We need a flange that joins a servo motor, a strain-wave reducer and a cast housing on one axis. There are two in each robot, 800 a year.

Housing: a 146 H7 seat, 3 deep, open inside 116, with eight M6 threads on 134, the first at 22.5°. Reducer: a 118 mm ring with an 84 mm pilot bore, 2 deep, and sixteen M5 threads on 100, every 22.5° from 0°. Its grease is sealed by an O-ring of 87 mm bore against your face. Motor: 80 mm square, four M5 screws on 90 at 45°, reaching 6 mm in. Its face lies 10 mm from the reducer's.

A seal carrier, 81 in diameter with an 82.5 collar 1.5 thick, sits under the motor. It must come out with the motor and an 80.3 mm wave generator while the reducer stays bolted. Peak torque is 395 N m.

The motor must leave without disturbing the reducer, so the two are screwed on separately and the bore has to pass the generator. An 81 mm bore does, with a step of 82.7 for the carrier's collar.

That leaves a pilot ring only 1.5 mm thick and 1.8 high for the reducer. I turn the flange from 7075-T6, which suits so thin a ring and the short threads. The reducer's pilot has 0.01 mm of play and the housing's rim 0.06.

The reducer's screws enter from the motor's side. Four of the sixteen would lie under the motor's corners, so I drill twelve. At 9 kN each and a friction of 0.15 they hold 12 × 9,000 × 0.15 × 0.05 = 810 N m.

The motor's M5 threads lie beneath the O-ring, so they are blind with flat floors: 8.4 deep in 10 mm, which leaves 1.6 mm of tight metal.

The part in build123d (millimetres):

```python
"""Drive flange."""

import math
from collections import namedtuple
from build123d import *

X = Vector(1, 0, 0)
Z = Vector(0, 0, 1)
LEAD_IN = 0.5
PILOT_FIT = 0.01  # play of each pilot that centres the motor on the reducer: motor in carrier, carrier in flange and flange in reducer add up to 0.015 off centre, and the wave generator's Oldham hub takes 0.05
REAM_STOCK, DRILL_POINT = 0.1, 0.3
PITCH = {3: 0.5, 4: 0.7, 5: 0.8, 6: 1.0, 8: 1.25, 10: 1.5}
CLEARANCE = {3: 3.4, 4: 4.5, 5: 5.5, 6: 6.6, 8: 9, 10: 11}
COUNTERBORE = {3: 6.5, 4: 8, 5: 10, 6: 11, 8: 15, 10: 18}
Flat = namedtuple("Flat", "axis level limit", defaults=[None])  # all beyond level is milled off; limit: only beyond this second (axis, level)
Seat = namedtuple("Seat", "floor axis d height fit", defaults=[False])  # a bore that opens along axis; fit: H7 with a lead-in
Spigot = namedtuple("Spigot", "floor axis d height reach")  # a round that is left standing, cleared out to the radius reach
Pocket = namedtuple("Pocket", "floor axis size radius height")  # a rounded rectangle that opens along axis
Notches = namedtuple("Notches", "points ways axis width height")  # seats for screw heads, open toward a cover's edge
Holes = namedtuple("Holes", "points axis d depth kind thread length sink rise", defaults=["drilled", 0, 0, 0, 0])
BackFace = namedtuple("BackFace", "floor axis cutter width reach side")  # faced from behind, through a bore, by a disc cutter whose centre goes out to reach, and sideways to side


def frame(point, axis):
    """The plane at a point that looks along X, Y or Z, either way."""
    return Plane(origin=point, x_dir=Z if abs(axis.X) > 0.5 else X, z_dir=axis)


def bolt_circle(centre, axis, pcd, count, start=0):
    return [frame(centre, axis).from_local_coords(Vector(pcd / 2, 0).rotate(Axis.Z, start + k * 360 / count)) for k in range(count)]


def clear(points, axis, m, depth, rise=0, sink=None):
    """Clearance holes under screw heads; with rise, counterbored from so far above the head's seat."""
    return Holes(points, axis, CLEARANCE[m], depth, "drilled", sink=(sink or COUNTERBORE[m]) if rise else 0, rise=rise)


def tapped(points, axis, m, length, through=False, pitch=None, rise=0, sink=0):
    pitch = pitch or PITCH[m]
    return Holes(points, axis, round(m - pitch, 1), length if through else length + 3 * pitch, "tapped through" if through else "tapped", (m, pitch), length, sink, rise)


def bottom_tapped(points, axis, m, length):
    """Blind, with a flat floor, where the far face must stay tight."""
    return tapped(points, axis, m, length)._replace(kind="tapped flat", depth=length + 1.5 * PITCH[m])


Servo = namedtuple("Servo", "frame flange stator brake encoder pilot pcd screw collar collar_end shaft shaft_end key end_screw")
SERVO_750 = Servo(80, 8, 60, 36, 26, 70, 90, 5, 22, 12, 19, 32, 6, 5)
Hat = namedtuple("Hat", "spline ring_d ring_length ring_pcd ring_screw pilot out_d out_length out_pcd out_screw bore shaft shaft_start ratio")
HAT_32 = Hat(82, 118, 22, 100, 5, 84, 142, 20, 132, 6, 0, 0, 0, 80)
FLANGE_D = 146
FLANGE_THICK = 10
FLANGE_PCD = 134
FLANGE_PLAY = 0.06  # H7/f7; where a second bearing supports the robot's joint, its clearance and sliding fit take up what that puts the flange off centre
CARRIER_D, CARRIER_COLLAR, CARRIER_STEP, CARRIER_END = 81, 82.5, 1.5, FLANGE_THICK + 1.8
DRIVE_FLANGE_PROFILE = [((CARRIER_COLLAR + 0.2) / 2, 0), ((FLANGE_D - FLANGE_PLAY) / 2, 0, LEAD_IN), ((FLANGE_D - FLANGE_PLAY) / 2, FLANGE_THICK, LEAD_IN),
                        ((HAT_32.pilot - PILOT_FIT) / 2, FLANGE_THICK), ((HAT_32.pilot - PILOT_FIT) / 2, CARRIER_END, LEAD_IN), (CARRIER_D / 2, CARRIER_END),
                        (CARRIER_D / 2, CARRIER_STEP, 0.4), ((CARRIER_COLLAR + 0.2) / 2, CARRIER_STEP)]
DRIVE_FLANGE_CUTS = {
    "casting": clear(bolt_circle(Z * FLANGE_THICK, Z, FLANGE_PCD, 8, 22.5), Z, 6, FLANGE_THICK),
    "reducer": clear([p for k, p in enumerate(bolt_circle(Z * FLANGE_THICK, Z, HAT_32.ring_pcd, 16)) if k % 4 != 2], Z, 5, FLANGE_THICK),  # none under the motor's corners
    "motor": bottom_tapped(bolt_circle(Vector(), -Z, SERVO_750.pcd, 4, 45), -Z, 5, 7.2)}  # the input O-ring lies over them


def oval(length, width):
    return Face(Wire([Edge.make_line((-(length - width) / 2, -width / 2), ((length - width) / 2, -width / 2)),
                      Edge.make_three_point_arc(((length - width) / 2, -width / 2), (length / 2, 0), ((length - width) / 2, width / 2)),
                      Edge.make_line(((length - width) / 2, width / 2), (-(length - width) / 2, width / 2)),
                      Edge.make_three_point_arc((-(length - width) / 2, width / 2), (-length / 2, 0), (-(length - width) / 2, -width / 2))]))


def beyond(axis, level, size=1200):
    return Solid.make_box(size, size, size, Plane(frame(axis * level, axis).from_local_coords((-size / 2, -size / 2)), frame(Vector(), axis).x_dir, axis))


def chamfered(profile):
    """A turned outline (r, z), with the corners that have a third size broken by so much."""
    out = []
    for before, corner, after in zip([profile[-1], *profile], profile, [*profile[1:], profile[0]]):
        if len(corner) == 2:
            out.append(corner)
        else:
            out += [tuple(c + (n - c) * corner[2] / math.dist(corner[:2], other[:2]) for c, n in zip(corner[:2], other[:2])) for other in (before, after)]
    return out


def half_section(profile):
    return Face(Wire.make_polygon([(r, 0, z) for r, z in chamfered(profile)]))


def spun(profile, point, axis):
    return frame(point, axis) * Solid.revolve(half_section(profile), 360, Axis.Z)


def cutters(cut):
    """The solids that one machined feature takes away."""
    if isinstance(cut, Flat):
        return [beyond(cut.axis, cut.level) & beyond(*cut.limit) if cut.limit else beyond(cut.axis, cut.level)]
    if isinstance(cut, Seat):
        r, mouth = cut.d / 2, LEAD_IN * cut.fit
        side = [(r, cut.height - mouth), (r + mouth, cut.height), (r + mouth, cut.height + 0.01)] if cut.fit else [(r, cut.height)]
        return [spun([(0, 0), (r, 0), *side, (0, side[-1][1])], cut.floor, cut.axis)]
    if isinstance(cut, Spigot):
        r, top = cut.d / 2, cut.height
        end = [(r - LEAD_IN - 1, top + 1), (r, top - LEAD_IN)] if top > 3 else [(r, top + 1)]
        return [spun([(r, 0), (cut.reach, 0), (cut.reach, top + 1), *end], cut.floor, cut.axis)]
    if isinstance(cut, Pocket):
        outline = Face.make_rect(*cut.size)
        return [Solid.extrude(frame(cut.floor, cut.axis) * outline.fillet_2d(cut.radius, outline.vertices()), cut.axis * cut.height)]
    if isinstance(cut, BackFace):
        path = (Face(Wire.make_circle(cut.reach)) & Face.make_rect(3 * cut.reach, 2 * cut.side)).faces()[0]
        return [Solid.extrude(frame(cut.floor, cut.axis) * Face(path.outer_wire().offset_2d(cut.cutter / 2)), cut.axis * cut.width)]
    if isinstance(cut, Notches):
        return [Solid.extrude(Plane(p + way * 10, way, cut.axis) * oval(20 + cut.width, cut.width), cut.axis * cut.height) for p, way in zip(cut.points, cut.ways)]
    r, top = cut.d / 2, cut.rise + 1
    if cut.kind == "countersunk":
        side = [(cut.sink / 2 + 1, 1), (r, r - cut.sink / 2), (r, -cut.depth - 0.01)]
    elif cut.kind in ("tapped", "tapped flat"):
        side = [(cut.thread[0] / 2, 0), (cut.thread[0] / 2, -cut.length), (r, -cut.length), (r, -cut.depth)]
    elif cut.kind == "reamed":
        side = [(r, 0), (r, -cut.depth), (r - REAM_STOCK, -cut.depth), (r - REAM_STOCK, -cut.depth - 1)]
    else:
        r = cut.thread[0] / 2 if cut.thread else r
        side = [(r, 0), (r, -cut.depth - 0.01)]
    mouth = [] if cut.kind == "countersunk" else [(cut.sink / 2, top), (cut.sink / 2, 0)] if cut.sink else [(side[0][0], 0.01)]
    side = mouth + side[not cut.sink and cut.kind != "countersunk":]
    point = side[-1][1] - (DRILL_POINT * 2 * side[-1][0] if cut.kind in ("tapped", "reamed", "reamed to the point", "dimpled") else 0)
    return [spun([(0, side[0][1]), *side, (0, point)], p, cut.axis) for p in cut.points]


def machine(cuts):
    """Takes a piece's machined features out of the part that is being built: faces and bores, then holes."""
    for cut in cuts.values():
        if not isinstance(cut, Holes):
            add(cutters(cut), mode=Mode.SUBTRACT)
    holes = [solid for cut in cuts.values() if isinstance(cut, Holes) for solid in cutters(cut)]
    if holes:
        add(holes, mode=Mode.SUBTRACT)


def turn(profile):
    revolve(half_section(profile), Axis.Z)


with BuildPart() as flange:
    turn(DRIVE_FLANGE_PROFILE)
    machine(DRIVE_FLANGE_CUTS)

result = flange.part
```
